Left half of a robotic hen bustard's head, which nods about a cross axis. Datum: the neck's top centre, x forward, y left, z up, in mm.

- Mates with the right half at y 0; that half takes 2.2 mm thread-forming screws, 13 long, at (x, z) = (-19.5, 39), (5, 52), (44, 40.5).
- Pivot pin: 5 diameter, from y 16.4 to 19.4 at x 0, z 30. A servo behind it takes, with its horn, 31 of the head's 44 width.
- Beak: tenon 5 thick, from x 39, z 37 to 44, held by the foremost screw.
- Camera: 8 × 8 × 6, back at (32, 0, 48.5), aimed 22° up, lens 5.
- Glass eye: 9 diameter, at (27, 17.8, 40.5), turned 18° forward.
- Separate chin below a plane through z 14.5, falling 12.5° forward; its rim has a bead on each side, 14 × 1.2.
- Head: 84 long, 44 wide.
- 5 N peck at the beak, 89 ahead of the pivot. Painted; desert sun. Ten a year.

The servo leaves little room, so the wall is 1.6 mm and grows inward mainly where something is held. Sintered PA12 gives that thin, feathered shell without a mould, and takes paint.

The pivot is a plain 5.3 mm hole in a local boss. Even three times the peck, to allow for its lever, is 15 N on the 2.6 mm of the pin that the boss holds, 5 wide, or 1.2 MPa, so it needs no bearing. Three screws enter from this side, with their heads sunk to 4.5 mm from the joint, which leaves 8.5 mm of a 13 mm screw beyond the joint. The foremost passes through the beak's tenon, so the beak can't pull out.

Camera and tenon sit in half-pockets and are trapped when the halves close. The lens opening widens by 20° a side to clear its view. A groove along the lower edge closes over the chin's bead, so the chin needs no screw. The eye has a round seat inside a raised lid. It is sintered with the joint face up.

The part in build123d (millimetres):

```python
"""Left skull."""

import math
from bisect import bisect
from functools import cache
from itertools import accumulate
from build123d import *

CUT = Mode.SUBTRACT
SIDES = (-1, 1)  # right, left
PLAY = 0.3  # between printed pieces
SMALL_PILOT, SMALL_CLEAR = 1.85, 2.5  # 2.2 mm thread-forming screws
HORN_TOP = 15
HORN_REACH = 12
HORN_HUB = 7.2
HORN_ARM = 4.4
TILT_Z = 30
TILT_SERVO_Y = -2.9
HEAD_WALL = 1.6
PIVOT_Y, ARM_T, TRUNNION_D, TRUNNION_L = 13.4, 3, 5, 3
CHIN_Z, CHIN_SLOPE = 14.5, 12.5
CHIN_SLOT, CHIN_LIP = (-19, 17.5, 19.6), 1.2
BEAD_L, BEAD_W, BEAD_Z = 14, 1.2, (1.4, 2.6)  # the skull halves close over a bead on each side of the chin
EYE_AT = (27, 17.8, 40.5)
EYE_D = 9
EYE_TURN = 18
HEAD_SCREWS, HEAD_SEAT_Y = [(-19.5, 39), (5, 52), (44, 40.5)], 4.5
TENON_X, TENON_W, TENON_Z = 39, 5, (37, 44)
SPY_AT, SPY, SPY_LENS, SPY_FLARE, SPY_RISE = (32, 0, 48.5), (6, 8, 8), (5, 4), 20, 22  # the camera looks out over the beak, and reaches the horizon at every pitch
HEAD_ROOM_X = (-24, 35.5)
GAPE = ((44, 36), (88, 39.6))
ON_CHIN = Pos(0, 0, CHIN_Z) * Rot(0, CHIN_SLOPE, 0)
ON_SPY = Pos(SPY_AT) * Rot(0, -SPY_RISE, 0) * Location(Plane.YZ)
TILT_SERVO = Location(Plane((0, TILT_SERVO_Y, TILT_Z), (-1, 0, 0), (0, -1, 0)))


def upright(rows):
    """Sections square to x, given as (x, bottom, top, ...)."""
    return tuple((x, low, x, high, *rest) for x, low, high, *rest in rows)


SKULL = upright([
    (-28, 27, 37, 5, 2, 2, 0.5), (-26, 18, 43, 11, 2.1, 2, 0.55), (-20, 12, 51, 16, 2.3, 2.1, 0.52), (-9, 9, 58, 21, 2.4, 2.2, 0.48),
    (4, 8, 62, 22, 2.4, 2.2, 0.46), (14, 6, 63, 22, 2.3, 2.2, 0.5), (24, 8, 62, 20, 2.1, 2.2, 0.52), (35, 18, 58, 16, 2, 2.1, 0.52),
    (45, 27, 52, 11, 2, 2, 0.47), (56, 34, 47, 7, 2, 2, 0.42)])
BEAK = upright([(56, 34, 46, 6, 2.2, 2, 0.4), (70, 36, 45, 5, 2.2, 2, 0.4), (82, 38, 44, 3, 2.2, 2, 0.4), (89, 39, 41, 1, 2, 2, 0.5)])
HEAD_STEP = 7
CHEEK_FEATHERS = [(-6, 7, 2, -6, 22, 8, 0, 3), (-12, -12, 1, 14, 16, 7, 0, 6)]
CROWN_FEATHERS = [(-8, 20, 3, -34, 20, 5, 6, 6), (-10, 6, 2, -66, 20, 5, 0, 6), (51, 51, 1, -60, 9, 4, 0, -10)]  # brow, crest and cere
FEATHER_T = 3.6


@cache
def faired(rows, step):
    """Sections at even steps, on curves that pass through the given ones and never overshoot them."""
    gaps = [math.dist(a[:5], b[:5]) for a, b in zip(rows, rows[1:])]
    run = [0, *accumulate(gaps)]
    rates = [[(v - u) / h for u, v in zip(a, b)] for a, b, h in zip(rows, rows[1:], gaps)]
    slopes = [rates[0], *([2 * p * q / (p + q) if p * q > 0 else 0 for p, q in zip(a, b)] for a, b in zip(rates, rates[1:])), rates[-1]]
    out, count = [], round(run[-1] / step)
    for i in range(count + 1):
        k = min(bisect(run, s := run[-1] * i / count) - 1, len(gaps) - 1)
        t, h = (s - run[k]) / gaps[k], gaps[k]
        out.append([(1 + 2 * t) * (1 - t) ** 2 * a + t * (1 - t) ** 2 * h * p + t * t * (3 - 2 * t) * b + t * t * (t - 1) * h * q
                    for a, b, p, q in zip(rows[k], rows[k + 1], slopes[k], slopes[k + 1])])
    return out


def girth(row, turn):
    """The point of a section at an angle from its widest line on the left, over the crown."""
    a, b = Vector(row[0], 0, row[1]), Vector(row[2], 0, row[3])
    mid, c, s = a + (b - a) * row[7], math.cos(math.radians(turn)), math.sin(math.radians(turn))
    power, pole = (2 / row[6], b) if s > 0 else (2 / row[5], a)
    return mid + (pole - mid) * round(abs(s), 12) ** power + Vector(0, math.copysign(row[4] * round(abs(c), 12) ** power, c), 0)


def outline(row):
    edges, up = [], Vector(row[2] - row[0], 0, row[3] - row[1]).normalized()
    for way in (1, -1):
        fine = [girth(row, way * k) for k in range(0, 181, 2)]
        run = [0, *accumulate((b - a).length for a, b in zip(fine, fine[1:]))]
        spots = [(bisect(run, s := run[-1] * k / 10) - 1, s) for k in range(1, 10)]
        points = [fine[0], *(fine[i] + (fine[i + 1] - fine[i]) * ((s - run[i]) / (run[i + 1] - run[i])) for i, s in spots), fine[-1]]
        edges.append(Edge.make_spline(points, [up * (w * run[-1] / 10) for w in (way, -way)], parameters=list(range(11)), scale=False))
    return Wire(edges)


def sunk(rows, depth):
    """The sections of the surface that lies depth under the skin."""
    out = []
    for k, row in enumerate(rows):
        before, after = rows[max(k - 1, 0)], rows[min(k + 1, len(rows) - 1)]
        high = math.dist(row[:2], row[2:4])
        ux, uz = (row[2] - row[0]) / high, (row[3] - row[1]) / high
        moves = [(after[i] - before[i], after[i + 1] - before[i + 1]) for i in (0, 2)]
        ahead = [abs(dx * uz - dz * ux) for dx, dz in moves]
        low, top = (depth * min(math.hypot(*m) / d, 4) for m, d in zip(moves, ahead))
        side = depth * min(math.hypot(1, 2 * (after[4] - before[4]) / sum(ahead)), 4)
        if high - low - top > 8 and row[4] - side > 4:
            mid = min(max((row[7] * high - low) / (high - low - top), 0.15), 0.85)
            out.append([row[0] + ux * low, row[1] + uz * low, row[2] - ux * top, row[3] - uz * top, row[4] - side, row[5], row[6], mid])
    return out


@cache
def skin(rows, step, depth=0):
    """The smooth solid through the sections, or the one that lies depth under it."""
    sections = faired(rows, step)
    return Solid.make_loft([outline(row) for row in (sunk(sections, depth) if depth else sections)])


def on_skin(rows, x, turn, depth=0):
    """The plane that touches a skin of upright sections: its x toward the beak, its z outward."""
    fine = faired(rows, 1)
    k = min(range(2, len(fine) - 2), key=lambda i: abs(fine[i][0] - x))
    along = girth(fine[k + 2], turn) - girth(fine[k - 2], turn)
    out = (girth(fine[k], turn + 2) - girth(fine[k], turn - 2)).cross(along).normalized()
    return Plane(girth(fine[k], turn) - out * depth, along, out)


def feather(length, width):
    """A pointed blade along x, lens-shaped in outline and flat."""
    with BuildPart() as blade:
        with BuildSketch():
            with BuildLine():
                ThreePointArc((-length / 2, 0), (0, width / 2), (length / 2, 0))
                ThreePointArc((length / 2, 0), (0, -width / 2), (-length / 2, 0))
            make_face()
            fillet(vertices(), 1)
        extrude(amount=-FEATHER_T)
    return blade.part


def plumage(rows, tracts, sides=SIDES):
    """Feathers that lie like shingles: the root sunk in the skin, the tip standing off it."""
    out = []
    for first, last, count, below, length, width, droop, lift in tracts:
        blade = feather(length, width)
        for x in (first + (last - first) * k / max(count - 1, 1) for k in range(count)):
            out += [Location(on_skin(rows, x, -below if side > 0 else 180 + below, -0.3)) * Rot(0, 0, -side * droop) * Rot(0, lift, 0) * blade for side in sides]
    return out


def block(x, y, z, mode=Mode.ADD):
    """A box between two limits on each axis; a single number is a width about zero."""
    spans = [sorted(v) if isinstance(v, (tuple, list)) else (-v / 2, v / 2) for v in (x, y, z)]
    with Locations(tuple((a + b) / 2 for a, b in spans)):
        Box(*(b - a for a, b in spans), mode=mode)


def rounds(d, z0, z1, at=((0, 0),), mode=Mode.ADD):
    with Locations(*[(x, y, (z0 + z1) / 2) for x, y in at]):
        Cylinder(d / 2, abs(z1 - z0), mode=mode)


def slab(x, y, z):
    """A plain solid between limits, for trimming."""
    return Solid.make_box(x[1] - x[0], y[1] - y[0], z[1] - z[0], Plane((x[0], y[0], z[0])))


def facing(at, way, x=None):
    """A place whose z points the given way."""
    return Location(Plane(at, x, way) if x else Plane(at, z_dir=way))


ALL = (-400, 400)
AXIS_Y = Rot(90, 0, 0)  # x and z become the sketch's axes, and its z points to the right side


def horn_recess(end_play=0):
    """In the servo's coordinates: the shaped seat of its horn."""
    floor = HORN_TOP + end_play
    rounds(HORN_HUB + PLAY, HORN_TOP - 4, floor, mode=CUT)
    rounds(5, floor, floor + 1.3, mode=CUT)
    block((HORN_ARM / 2 - HORN_REACH, 0), HORN_ARM + PLAY, (HORN_TOP - 4, floor), CUT)
    rounds(HORN_ARM + PLAY, HORN_TOP - 4, floor, [(HORN_ARM / 2 - HORN_REACH, 0)], CUT)


def chin_slot(grown):
    x0, x1, width = CHIN_SLOT
    with BuildSketch() as slot:
        with Locations(((x0 + x1) / 2, 0)):
            SlotOverall(x1 - x0 + 2 * grown, width + 2 * grown)
    return slot.sketch


def chin_beads(grown, top, mode):
    with Locations(ON_CHIN):
        for side in SIDES:
            edge = CHIN_SLOT[2] / 2
            block(BEAD_L + 2 * grown, (side * edge, side * (edge + CHIN_LIP + BEAD_W + grown)), (BEAD_Z[0] - grown, top), mode)


def eye_place(side):
    x, y, z = EYE_AT
    return facing((x, side * y, z), (math.sin(math.radians(EYE_TURN)), side * math.cos(math.radians(EYE_TURN)), 0.1))


def gape():
    """The line between the mandibles, as two shallow grooves."""
    (x0, z0), (x1, z1) = GAPE
    for side in SIDES:
        ends = Vector(x0, side * 11.6, z0), Vector(BEAK[0][0], side * 6.8, z0 + 1), Vector(x1, side * 2.2, z1)
        for a, b in zip(ends, ends[1:]):
            add(Solid.make_cylinder(0.9, (b - a).length, Plane(a, z_dir=b - a)), mode=CUT)


side = 1

wide, front = (0, 60) if side > 0 else (-60, 0), SPY[0] + SPY_LENS[1]
room = skin(SKULL, HEAD_STEP, HEAD_WALL) & slab(HEAD_ROOM_X, ALL, ALL)
room -= ON_CHIN * slab(ALL, ALL, (-60, 2))
room -= ON_SPY * slab((-6, 6), (-6, 12), (-1.6, 9))
room -= eye_place(side) * Solid.make_cylinder(EYE_D / 2 + 1.5, 10, Plane((0, 0, -1.6)))
room -= slab((-6, 6), (PIVOT_Y + ARM_T + 0.4, 60), (TILT_Z - 5, TILT_Z + 5)) if side > 0 else TILT_SERVO * slab((-HORN_REACH - 2, 6), (-6, 6), (HORN_TOP - 2.4, 40))
for x, z in HEAD_SCREWS[:2]:
    room -= Solid.make_cylinder(3.7, 120, Plane((x, -60, z), z_dir=(0, 1, 0)))
with BuildPart() as half:
    add(skin(SKULL, HEAD_STEP) & slab(ALL, wide, ALL))
    add(plumage(SKULL, CHEEK_FEATHERS + CROWN_FEATHERS, (side,)))
    with Locations(eye_place(side)):  # eyelid
        with Locations((0, 0, -0.4)):
            Cone(EYE_D / 2 + 3.6, EYE_D / 2 + 0.8, 4.4)
    add(room, mode=CUT)
    with Locations(ON_CHIN):
        block(200, 200, (-60, 0), CUT)
    extrude(chin_slot(CHIN_LIP + PLAY), amount=CHIN_Z + 7, mode=CUT)
    chin_beads(0.2, BEAD_Z[1] + PLAY, CUT)
    with Locations(eye_place(side)):
        rounds(EYE_D + 0.2, 0, 6, mode=CUT)
    block((TENON_X - PLAY, ALL[1]), TENON_W + PLAY, (TENON_Z[0] - PLAY / 2, TENON_Z[1] + PLAY / 2), CUT)
    with Locations(ON_SPY):
        block(SPY[1] + PLAY, SPY[2] + PLAY, (0, SPY[0] + PLAY), CUT)
        rounds(SPY_LENS[0] + 0.4, 0, front, mode=CUT)
        with Locations((0, 0, front + 6)):  # widens for its view
            Cone(SPY_LENS[0] / 2 + 0.2, SPY_LENS[0] / 2 + 0.2 + 12 * math.tan(math.radians(SPY_FLARE)), 12, mode=CUT)
        block((0, 4), (-7, 2), (-2, 0), CUT)  # for its lead
    with Locations(AXIS_Y):
        if side > 0:
            rounds(SMALL_CLEAR, -HEAD_SEAT_Y, 0, HEAD_SCREWS, CUT)
            rounds(4.6, -30, -HEAD_SEAT_Y, HEAD_SCREWS, CUT)
            rounds(TRUNNION_D + PLAY, -PIVOT_Y - ARM_T - TRUNNION_L - 0.4, 0, [(0, TILT_Z)], CUT)
        else:
            rounds(SMALL_PILOT, 0, 9.2, HEAD_SCREWS, CUT)
    if side < 0:
        with Locations(TILT_SERVO):
            horn_recess()
    gape()

result = half.part
```
